Hold a scanning sonar upright beside the top of a crawler's mast. Origin: the sonar's axis at the height of the mast's top; y runs aft, x toward the mast.

- Sonar: a cylinder of 50 diameter and 320 g, from 29 below to 37 above the origin; the top 12 is its scanning head and must stay free. It must come out upward and turn for alignment, and its housing must not be drilled or marked by screw points.
- Its cable socket, 9 in diameter, points aft at 6 above the origin.
- Mast: a plate with its face at x = 11, covering y 46 to 70 at the top. It has M5 threads at y 52 and 64, both 7.5 below the top.
- Load: twice the sonar's weight, 6.3 N, in any direction.
- Under brackish water; 12 a year.

A split ring grips the sonar all round without touching it with a screw, and opens far enough to turn it or lift it out. The load is small: 6.3 N at 58 mm from the mast screws is 0.37 N m, or about 30 N on screws 12 apart.

Ring and arm are one piece of 15 mm 6061 plate. Its outline is laser-cut; then the 50 bore and a 6 mm slit are milled. With its top level with the mast's, it passes 1.5 under the cable socket.

The ring's wall is 4, thin enough to close under one M4 screw at y 37. The screw passes a 6 mm ear and threads into the 8 mm tail opposite, so no nut is needed.

The tail's outer face lies at x = 11, flat on the mast. Two M5 screws go through it from the slit's side, beyond the short ear, where a key can reach them.

The part in CadQuery (millimetres):

```python
"""Sonar arm. Its underside is at z = 0, which lies 15 below the brief's origin; x and y are the brief's."""

import cadquery as cq

CLEAR = {3: 3.4, 4: 4.5, 5: 5.5, 6: 6.6, 8: 9, 12: 13}
MAST_Y = 185
MAST_LEAN = 13
SONAR_Y = 140
SONAR_D = 50
SONAR_ARM_T, SONAR_RING_D, SONAR_ARM_L, SONAR_SLIT, SONAR_TAIL_W, SONAR_EAR_W, SONAR_EAR_L, SONAR_SCREW_Y, MAST_SCREW = 15, 58, 88, 6, 8, 6, 44, 37, 6
MAST_SCREWS_Y = [MAST_Y + MAST_LEAN + j * MAST_SCREW for j in (-1, 1)]


def sonar_arm_blank():
    """The clamp before its bore and slit are cut."""
    left, right = -SONAR_SLIT / 2 - SONAR_EAR_W, SONAR_SLIT / 2 + SONAR_TAIL_W
    arms = (
        cq.Workplane("XY")
        .polyline([(left, 0), (right, 0), (right, SONAR_ARM_L), (SONAR_SLIT / 2, SONAR_ARM_L), (SONAR_SLIT / 2, SONAR_EAR_L), (left, SONAR_EAR_L)])
        .close()
        .extrude(SONAR_ARM_T)
    )
    return (
        cq.Workplane("XY")
        .circle(SONAR_RING_D / 2)
        .extrude(SONAR_ARM_T)
        .union(arms)
        .edges("|Z")
        .filter(lambda e: SONAR_RING_D / 4 < e.Center().y < SONAR_RING_D / 2)
        .fillet(5)
    )


result = (
    sonar_arm_blank()
    .cut(cq.Workplane("XY").circle(SONAR_D / 2).extrude(SONAR_ARM_T))
    .cut(cq.Workplane("XY").box(SONAR_SLIT, SONAR_ARM_L, SONAR_ARM_T, centered=(True, False, False)))
)
for x, y, d, depth in [(-SONAR_SLIT / 2 - SONAR_EAR_W, SONAR_SCREW_Y, CLEAR[4], SONAR_EAR_W), (SONAR_SLIT / 2, SONAR_SCREW_Y, 4, SONAR_TAIL_W),
                       *[(SONAR_SLIT / 2, y - SONAR_Y, CLEAR[5], SONAR_TAIL_W) for y in MAST_SCREWS_Y]]:
    result = result.cut(cq.Workplane("YZ", origin=(x, y, SONAR_ARM_T / 2)).circle(d / 2).extrude(depth))
```
